This sliding latch holds a folded lock lever down with 135 N and must snap shut without the key. Along its travel from the lock plug's axis, its guide is 5.3 mm deep and ends at 28 mm; the fixed ledge it hooks under begins at 30.5 mm. A 4.7 mm pin on the plug, 4 mm off the axis, points towards the ledge when locked and swings 90 degrees sideways to draw the latch back. A spring of 3.6 mm outside diameter pushes from behind the axis, and the closing lever drives the latch's underside against the ledge's edge. The lock is built 60,000 times a year.

Two movements share one slide: the pin pulls it, and the ledge pushes it. The notch for the pin is therefore 9.2 mm long. Its rear face lies close behind the pin, so the key draws the bolt back 3.9 mm; in front of the pin there is 4.4 mm free, so the bolt can retreat while the plug stands still. The notch is open on the side to which the pin swings.

The nose reaches 33.2 mm, an overlap of 2.75 mm, and the key's pull clears the ledge by over 1 mm before the lever starts to rise. A 45 degree ramp under the nose turns the closing push into travel. Where the nose leaves the guide it is 6 x 5 mm, and 135 N gives only about 20 MPa, so die-cast zinc is enough. The tail is 12 mm wide for guidance and has a shallow notch that centres the spring.

The model, in CadQuery:

```python
"""Bolt."""

import cadquery as cq

DRAFT = 1
PLAY = 0.2
LEDGE_Z = -10
CRANK = 4
CRANK_D = 4.7
BOLT_T, BOLT_W, NOSE_W, BOLT_TAIL, BOLT_SHOULDER, BOLT_TIP = 5, 12, 6, -1.5, 13.5, 33.2
BOLT_SPRING_X = (-8.3, -0.3)
RAMP = 4.4
OVERTRAVEL = 0.5
BOLT_Z = LEDGE_Z - OVERTRAVEL
BOLT_SPRING = (0.35, 3.6, 7, 10.5, BOLT_SPRING_X[1] - BOLT_SPRING_X[0])


def rect(x0, x1, half, r=0, y=0):
    """A rectangle, its corners rounded by r."""
    outline = cq.Sketch().push([((x0 + x1) / 2, y)]).rect(x1 - x0, 2 * half).reset()
    return outline.vertices().fillet(r).reset() if r else outline


def pad(outline, start, end, draft=0):
    """Extrudes an outline from one level to another, narrowing by the draft."""
    return cq.Workplane("XY", origin=(0, 0, start)).placeSketch(outline).extrude(end - start, taper=draft)


back, pull = BOLT_Z - BOLT_T, CRANK - CRANK_D / 2

nose = pad(rect(BOLT_SHOULDER - 3, BOLT_TIP, NOSE_W / 2, 2.5), BOLT_Z, back, DRAFT)
body = pad(rect(BOLT_TAIL, BOLT_SHOULDER, BOLT_W / 2, 0.8), BOLT_Z, back, DRAFT)
ramp = (
    cq.Workplane("XZ")
    .polyline([(BOLT_TIP, back + RAMP), (BOLT_TIP - RAMP, back), (BOLT_TIP, back)])
    .close()
    .extrude(BOLT_W, both=True)
)
# The notch is longer than the plug's pin, so the lever snaps shut without the key
notch = pad(
    rect(pull - 0.07, pull + CRANK_D + CRANK + 0.4, BOLT_W / 2, 1.5, (BOLT_W - CRANK_D) / 2 - 0.3),
    back, BOLT_Z, DRAFT,
)
spring_slot = pad(rect(BOLT_TAIL - 1, BOLT_SPRING_X[1], BOLT_SPRING[1] / 2 + PLAY), back, BOLT_Z, DRAFT)

result = nose.union(body).cut(ramp).cut(notch).cut(spring_slot)
```
